Your part hangs the robot's upper arm from the back of its yaw actuator. Datum: the arm's axis and the actuator's back face, heights positive toward the shoulder.

The actuator is 98 mm in diameter and 46 mm long, with six M4 threads on an 86 mm circle, the first 30° from x. A bay 28 mm wide runs along x in its back; cables are plugged there, so it must stay open. Below, two plates carry the elbow. Their inner faces are at x = ±23 mm, with M6 clearance holes at y = ±26 mm, 20 mm below the datum. A round cover of 105.2 mm inside diameter, split into a front and a back half, is held by four M3 screws at +12 mm, 16° either side of the y axis, two in each half.

At peak the part sees 60 N m of twist and about 100 N m of bending. 200 a year, indoors.

Three things meet here in different directions: a round actuator, two flat plates and a thin cover. One milled piece of aluminium 6061-T6 joins them without further brackets.

The top is a cup. Its 7 mm floor takes the six M4 screws, and its rim rises 18 mm round the actuator in a 98.1 mm bore. Outside it is 105.2 mm, to fit the cover. That leaves a 3.5 mm wall, enough for the M3 threads; the screws end short of the actuator.

Two lugs 46 mm wide and 18 mm thick reach 22 mm down from the floor. The plates lie flat on their ends, with one M6 screw in each. Bending gives 100 / 0.046 / 2 = 1,090 N a screw and twist 650 N across it, so the clamping must hold 1,270 N.

An 80 x 28 mm opening in the floor matches the cable bay, so the plugs can be reached from below.

CAD program (OpenSCAD, mm):

```openscad
// Upper arm flange. A cup on the back of the yaw actuator (A3), with two lugs for the elbow's plates (spars).
// The brief's datum, the actuator's back face, lies at z = -48 here; z points toward the shoulder in both.

$fn = 96;
eps = 0.01;

LEAD_IN = 0.5;  // chamfer at seats, spigots and shaft ends
M6_PITCH = 1;
M6_TAP_DRILL = 5;
M4_CLEARANCE = 4.5;
SIDES = [1, -1];

OUTPUT_PROUD = 3;
MEDIUM_D = 98;
MEDIUM_LENGTH = 46;
CASE_CIRCLE = 86;
CASE_COUNT = 6;

SEAM = 1;
UPPER_SKIN_R = 55;
SHELL_WALL = 2.4;
UPPER_FLANGE_Z = SEAM - OUTPUT_PROUD - MEDIUM_LENGTH;
FLANGE_T = 7;
FLANGE_RIM = 18;
FLANGE_LUG = 22;
SPAR_X = MEDIUM_LENGTH / 2;
SPAR_TOP = UPPER_FLANGE_Z - FLANGE_T;
SPAR_Y = 26;
SPAR_SCREW_Z = SPAR_TOP - 13;
SPAR_THREAD = 11.65;  // depth of the M6 threads in the lugs
RIM_SCREW_Z = -36;

rim = UPPER_FLANGE_Z + FLANGE_RIM;
flange_r = UPPER_SKIN_R - SHELL_WALL;


module rounded_rectangle(x, y, r) {
    offset(r) square([x - 2 * r, y - 2 * r], center = true);
}

// A bearing seat or pilot bore with its lead-in, sunk below z = 0.
module seat(d, depth) {
    rotate_extrude($fn = 240)
        polygon([
            [0, -depth],
            [d / 2, -depth],
            [d / 2, -LEAD_IN],
            [d / 2 + LEAD_IN + eps, eps],
            [0, eps]
        ]);
}

module cup() {
    difference() {
        translate([0, 0, SPAR_TOP])
            cylinder(r = flange_r, h = rim - SPAR_TOP, $fn = 240);
        translate([0, 0, rim])
            seat(MEDIUM_D + 0.1, FLANGE_RIM);
    }
}

module lugs() {
    for (s = SIDES)
        translate([0, s * SPAR_Y, SPAR_TOP - FLANGE_LUG])
            linear_extrude(FLANGE_LUG + eps)
                rounded_rectangle(2 * SPAR_X, 18, 2);
}

module window() {
    translate([0, 0, SPAR_TOP - eps])
        linear_extrude(FLANGE_T + 2 * eps)
            rounded_rectangle(80, 28, 10);
}

module case_screw_holes() {
    for (k = [0 : CASE_COUNT - 1])
        rotate([0, 0, 180 / CASE_COUNT + 360 * k / CASE_COUNT])
            translate([CASE_CIRCLE / 2, 0, SPAR_TOP - eps])
                cylinder(d = M4_CLEARANCE, h = FLANGE_T + 2 * eps);
}

// Blind M6 threads, from the lugs' ends inward.
module spar_screw_holes() {
    for (s = SIDES, y = [SPAR_Y, -SPAR_Y])
        translate([s * SPAR_X, y, SPAR_SCREW_Z])
            rotate([0, -s * 90, 0]) {
                translate([0, 0, -eps])
                    cylinder(d = 6, h = SPAR_THREAD + eps);
                cylinder(d = M6_TAP_DRILL, h = SPAR_THREAD + 2 * M6_PITCH);
            }
}

// M3 threads through the rim's wall.
module rim_screw_holes() {
    for (s = SIDES, a = [16, -16])
        rotate([0, 0, a])
            translate([0, s * flange_r, RIM_SCREW_Z])
                rotate([s * 90, 0, 0])
                    translate([0, 0, -eps])
                        cylinder(d = 3, h = 5 + eps);
}

difference() {
    union() {
        cup();
        lugs();
    }
    window();
    case_screw_holes();
    spar_screw_holes();
    rim_screw_holes();
}
```
